- Joins a quadcopter's leg to the middle of its skid, for good.
- Datum: the skid's axis.
- Skid: tube of 20 ±0.1 mm, wall 0.7 mm, running straight through.
- Leg: the same tube, square to the skid. Its end stands 12 mm from the skid's axis and has a plug inside against crushing.
- The leg has two 3.2 mm cross holes, 21 and 36 mm from the skid's axis, square to the skid.
- A flat 3 g landing sends 155 N up through the skid; the leg leans 20.5 degrees from upright.
- Wet grass, dirt and knocks. 400 a year.

Across the leg the landing load is 155 x sin 20.5° = 54 N, little for a bonded seat, so the tee can be slim. I mill it from 6061-T6 and bore both seats to 20.15 mm, which takes the largest tube and leaves room for adhesive. Coned mouths lead the tubes in.

The body is 22.6 mm across, which leaves about 1.2 mm of wall beside the bores, and 25 mm long on the skid. It reaches 44 mm up the leg, so 32 mm of leg tube is bonded.

Two M3 screws cross the leg as a second hold. Their heads lie in 7 mm gaps in a rib 1.5 mm high on the outer face, so they stand only 0.15 mm proud of it. The long edges are rounded by 8 mm outside and 10 mm inside. It is tumbled and anodised all over.

The model, in build123d:

```python
"""Tee."""

import math
from build123d import *

LEG_SEAT_D = 20.15
LEG_FOOT = 12
TEE_W, TEE_H, TEE_L, TEE_BOLTS = 22.6, 44, 25, (21, 36)
TEE_EDGE_R, TEE_CROOK_R = {1: 8, -1: 10}, 5.5
TEE_RIB_W, TEE_RIB_H, TEE_SPOT_D = 6.4, 1.5, 7  # the rib on its outer face, in which the screws' heads lie
BASE = (Align.CENTER, Align.CENTER, Align.MIN)
TOP = (Align.CENTER, Align.CENTER, Align.MAX)


def facing(point, way):
    """A place whose z points along way."""
    return Location(Plane(point, z_dir=way))


def corners_at(sketch, *points):
    return [v for v in sketch.vertices() if any(math.hypot(v.X - x, v.Y - y) < 0.01 for x, y in points)]


def both_sides(half):
    """A polygon from the half on its sketch's +x side, listed from bottom to top."""
    return [*half, *[(-x, y) for x, y in reversed(half)]]


half, reach = TEE_W / 2, 20
with BuildPart() as tee:
    with BuildSketch(Plane.YZ) as side:
        Polygon(*both_sides([(reach, -half), (reach, half), (half, half), (half, TEE_H)]), align=None)
        fillet(corners_at(side, (half, half), (-half, half)), TEE_CROOK_R)
    extrude(amount=half, both=True)
    for way, r in TEE_EDGE_R.items():
        fillet([e for e in tee.edges() if way * (p := e @ 0.5).X > half - 0.01 and abs(p.Y) < reach - 0.01 and p.Z < TEE_H - 0.01], r)
    with BuildSketch(Plane.YZ.offset(half)):
        Circle(TEE_RIB_W / 2)
        Rectangle(TEE_RIB_W, TEE_H, align=(Align.CENTER, Align.MIN))
        with Locations(*[(0, t) for t in TEE_BOLTS]):
            Circle(TEE_SPOT_D / 2, mode=Mode.SUBTRACT)
    extrude(amount=TEE_RIB_H)
    Box(2 * TEE_W, TEE_L, 3 * TEE_H, mode=Mode.INTERSECT)
    with Locations((0, 0, LEG_FOOT)):
        Cylinder(LEG_SEAT_D / 2, TEE_H, align=BASE, mode=Mode.SUBTRACT)
    Cylinder(LEG_SEAT_D / 2, 2 * TEE_L, rotation=(90, 0, 0), mode=Mode.SUBTRACT)
    with Locations((0, 0, TEE_H), *[facing((0, sy * TEE_L / 2, 0), (0, sy, 0)) for sy in (1, -1)]):
        Cone(LEG_SEAT_D / 2 - 0.7, LEG_SEAT_D / 2 + 0.3, 1, align=TOP, mode=Mode.SUBTRACT)
    with Locations(*[facing((0, 0, t), (1, 0, 0)) for t in TEE_BOLTS]):
        Cylinder(1.6, 2 * TEE_W, mode=Mode.SUBTRACT)

result = tee.part
```
